A 45 kg robotic mower needs 800 rims a year to carry its airless rubber tyres over wet lawns, each under a shock load of 480 N and a torque of 25 N m. From the drive hub's 58 mm face, the datum, a 20 mm axle stands out 12.8 mm and goes on as a 12 mm spigot to 16 mm, with an M8 thread in its end for a screw and a 21 mm washer, and four 8 mm pins on a 44 mm circle stand out 12 mm. The tyre reaches from 53 mm inboard to 79 mm outboard, where a recess 219 mm wide and 4 mm deep leaves room for a lip; its bore narrows from 206 to 203.6 mm toward the inboard end and is to be stretched by 3 mm, with a 2.5 mm deep groove whose outboard shoulder lies at +29 mm, and twenty lugs, 10 mm wide, that end at -27 mm.

At 800 a year a mould pays for a wheel with this much shape, and glass-filled polyamide stands wet and shocks. The face is a dish 62 mm deep, which brings the clamped floor down to the axle. That floor lies 17 mm from the hub, 1 mm beyond the axle's end, so the screw clamps the rim and not the axle.

Each pin pushes with 25 / (4 x 0.022) = 284 N, about 3 MPa on the plastic. Eight ribs behind the dish tie the hub to the barrel.

The barrel tapers from 209 to 206.6 mm. A 218 mm lip stops the tyre outboard. A 2.5 mm bead with a ramp lets it slide on from inboard and keeps it from sliding back, and twenty notches take its lugs. Lip and bead would lock the barrel in a plain mould, so two slides form it. Other walls stay between about 2 and 4 mm, to cool evenly; only the eight ribs are thinner, 1.4 mm at their free edge and up to 2.4 mm at the root.

CAD program (CadQuery, mm):

```python
"""Rim. Its axis is z, which points outboard; z = 0 is the outer face, and the hub's face lies at z = -79."""

import cadquery as cq

RIM_R, RIM_LIP = 109, 4
RIM_DEPTH, RIM_WIDTH = 62, 126          # the dish, and the barrel behind it
RIM_BACK = -79                          # face that bears on the hub
BARREL_R = (104.5, 103.3)               # outside, at the lip and at the inner end
RIM_BEAD = [(0, -50), (2.5, -50), (2.5, -53), (0, -60)]     # (rise, z): the tyre rides up its ramp, and its shoulder keeps the tyre on
DISH = [(101, 0), (100, -23), (20, -RIM_DEPTH)]
RIM_RIBS, RIB_FORK = 20, 84             # fine ribs on the dish; each forks at this radius
DRIVE_PINS, DRIVE_PIN_R, DRIVE_PIN_D = 4, 22, 8
AXLE_D, AXLE_SPIGOT, RIM_WEB = 20, 12, 3.4
TYRE_LUG = (10, 20)
TYRE_WIDTH = 132
TYRE_WEBS = 20


def turned(points, rounds=None):
    """The outline (radius, z), turned about z; rounds gives the radius at some of its corners, by their number."""
    outline = cq.Sketch().polygon([*points, points[0]])
    for k, radius in (rounds or {}).items():
        corner = cq.selectors.NearestToPointSelector((*points[k], 0))
        outline = outline.vertices(corner).fillet(radius).reset()
    return cq.Workplane("XZ").placeSketch(outline).revolve(360, (0, 0, 0), (0, 1, 0))


def around(piece, count):
    """The piece, repeated evenly about z."""
    shape = piece.val()
    copies = [shape.rotate(cq.Vector(0, 0, 0), cq.Vector(0, 0, 1), k * 360 / count) for k in range(count)]
    return cq.Workplane(obj=cq.Compound.makeCompound(copies))


def tyre_lugs(play):
    """They lie in notches of the barrel's inner end, one under each of the tyre's webs."""
    half, top = TYRE_LUG[0] / 2 + play, TYRE_LUG[1] - RIM_WIDTH + play
    lug = (
        cq.Workplane("YZ")
        .workplane(offset=BARREL_R[1] - 4)
        .polyline([(-half - 0.5, -TYRE_WIDTH - 1), (half + 0.5, -TYRE_WIDTH - 1), (half, top), (-half, top)])
        .close()
        .extrude(7)
    )
    return around(lug, TYRE_WEBS)


def bowl(up, wider):
    return turned([(0, 6), (DISH[0][0] + wider, 6), *[(r + wider * (r > 50), z + up) for r, z in DISH], (0, up - RIM_DEPTH)], {3: 5})


def rim_dish():
    """The hollow in front of the wheel, with its forked ribs."""
    rib = (
        cq.Workplane("XY")
        .workplane(offset=-70)
        .polyline([(23, -0.6), (RIB_FORK, -0.6), (95, -4.6), (95, -3.3), (RIB_FORK + 2, 0), (95, 3.3), (95, 4.6), (RIB_FORK, 0.6), (23, 0.6)])
        .close()
        .extrude(60)
    )
    ribs = around(rib, RIM_RIBS).cut(bowl(1.2, 0.2))
    return bowl(0, 0).cut(ribs)


def rim_room():
    """The hollow behind the dish, round the hub and its ribs"""
    floor = -RIM_DEPTH - RIM_WEB
    room = turned([(0, -RIM_WIDTH - 2), (BARREL_R[1] - 2, -RIM_WIDTH - 2), (BARREL_R[1] - 3, DISH[1][1] - RIM_WEB), (20, floor), (0, floor)], {2: 1})

    hub = turned([(0, RIM_BACK), (12.4, RIM_BACK), (12.8, -50), (0, -50)])
    boss = turned([(0, RIM_BACK), (6.3, RIM_BACK), (6.7, -50), (0, -50)]).translate((DRIVE_PIN_R, 0, 0))
    rib = (
        cq.Workplane("YZ")
        .workplane(offset=11)
        .polyline([(-0.7, RIM_BACK + 2), (0.7, RIM_BACK + 2), (1.25, -20), (-1.25, -20)])
        .close()
        .extrude(92)
    )
    hub = hub.union(around(boss, DRIVE_PINS)).union(around(rib, 2 * DRIVE_PINS))

    axle = turned([(0, RIM_BACK - 1), (AXLE_D / 2 + 0.25, RIM_BACK - 1), (AXLE_D / 2 + 0.1, floor), (0, floor)])
    pin = turned([(0, RIM_BACK - 1), (DRIVE_PIN_D / 2 + 0.2, RIM_BACK - 1), (DRIVE_PIN_D / 2 + 0.07, floor), (0, floor)]).translate((DRIVE_PIN_R, 0, 0))
    spigot = cq.Workplane("XY").workplane(offset=-RIM_DEPTH - 5).circle(AXLE_SPIGOT / 2 + 0.15).extrude(6)
    return (
        room.cut(hub)
        .union(axle)
        .union(around(pin, DRIVE_PINS))
        .union(spigot)
        .union(tyre_lugs(0.2))
    )


def bead():
    """The bead's outline on the tapered barrel."""
    taper = (BARREL_R[0] - BARREL_R[1]) / (RIM_WIDTH - RIM_LIP)
    return [(BARREL_R[0] + taper * (z + RIM_LIP) + rise, z) for rise, z in RIM_BEAD]


def rim_blank():
    return turned([(0, 0), (RIM_R, 0), (RIM_R, -RIM_LIP), (BARREL_R[0], -RIM_LIP), *bead(), (BARREL_R[1], -RIM_WIDTH), (0, -RIM_WIDTH)], {1: 1.5})


def make_rim():
    return rim_blank().cut(rim_dish()).cut(rim_room())


result = make_rim()
```
